Hand tools for strapping, about 10 kg of them, ride on a cart in an open tray that needs a flat area of 400 x 150 mm. The tray is welded to the front of a 38.1 mm square post. Take as datum the height at which this post starts to bend forward, by 53 degrees at a centreline radius of 114 mm; the tray has to make way for the bend. Flat side plates, welded on by others, close both ends and stand 438 mm apart. A handle tube of 26.9 mm diameter runs between them, its centreline 87 mm ahead of the post's front face and 177 mm above the datum, and needs room for fingers. Below, a swinging strap guide uses the space up to 40 mm under the datum and may stop against the tray. The cart works outdoors; 600 trays a year.

One sheet with three bends makes floor, front, back and lip. It is 1.9 mm S235, laser cut, bent, welded and powder coated. The blank weighs about 3 kg; in 3 mm sheet it would be nearly 5 kg, high up on the cart.

The floor is 186 mm deep, with some 180 mm of it flat, and 438 mm wide. Its underside lies 28 mm below the datum, clear of the guide's space. The front slopes outward to a height of 85 mm, which widens the mouth by 44 mm for reaching in. The back stands against the post, 105 mm high, and its lip leans forward above the tools while leaving over 50 mm to the handle.

From the datum upward, a notch 38.6 mm wide lets the bent post through back and lip. It is 0.5 mm wider than the post, close enough to weld along its edges.

Four 8 mm holes drain the floor, one near each corner, 20 mm in from the floor's edges. Without them, and with the ends welded shut, rain stands at least 26 mm deep in the tray, about 2 litres among the tools. The holes are cut with the blank.

The part in FreeCAD (millimetres):

```python
"""Tray.

The origin is at the underside of the floor, at the post's front face and mid-width;
x points to the rear and y up. The brief's datum, where the post starts to bend, is at
y = NOTCH_Z. TRAY_Z and PLATE + POST_RISE are the heights of floor and datum above the ground.
"""

import FreeCAD as App
import Part
from FreeCAD import Vector

IN = 25.4
GA14 = 1.9
PLATE = 6.35
POST = 1.5 * IN
POST_RISE = 895
TRAY_W, TRAY_Z = 438, 873
TRAY_LINE = [(-230, 85), (-186, 0), (0, 0), (0, 105), (-66, 138)]
NOTCH_W, NOTCH_Z = POST + 0.5, PLATE + POST_RISE - TRAY_Z
TRAY_DRAIN_D, TRAY_DRAIN_AT = 8, 20  # in from the floor's edges


def folded(line, t, width):
    """Bent sheet whose outer face follows the line; the metal lies on its left."""
    radius = t
    outer = [Vector(x, y, 0) for x, y in line]
    normals = [Vector(0, 0, 1).cross(b - a).normalize() for a, b in zip(outer, outer[1:])]
    inner = [
        p + (m + n) * (t / (1 + m.dot(n)))
        for p, m, n in zip(outer, normals[:1] + normals, normals + normals[-1:])
    ]

    def at(shape, corners):
        return [e for e in shape.Edges if any((e.CenterOfMass - p).Length < 0.01 for p in corners)]

    profile = Part.Face(Part.makePolygon(outer + inner[::-1] + outer[:1]))
    profile.translate(Vector(0, 0, -width / 2))
    sheet = profile.extrude(Vector(0, 0, width))
    sheet = sheet.makeFillet(radius, at(sheet, inner[1:-1]))
    return sheet.makeFillet(radius + t, at(sheet, outer[1:-1]))


# the post's bend passes through the back and lip
notch = Part.makeBox(100, 150, NOTCH_W, Vector(-100, NOTCH_Z, -NOTCH_W / 2))

# let rain out at the floor's corners
drains = [
    Part.makeCylinder(TRAY_DRAIN_D / 2, 4 * GA14, Vector(x, -2 * GA14, z), Vector(0, 1, 0))
    for x in (TRAY_LINE[1][0] + TRAY_DRAIN_AT, -TRAY_DRAIN_AT)
    for z in (TRAY_DRAIN_AT - TRAY_W / 2, TRAY_W / 2 - TRAY_DRAIN_AT)
]

tray = folded(TRAY_LINE, GA14, TRAY_W).cut([notch] + drains)

result = tray
Part.show(result)
```
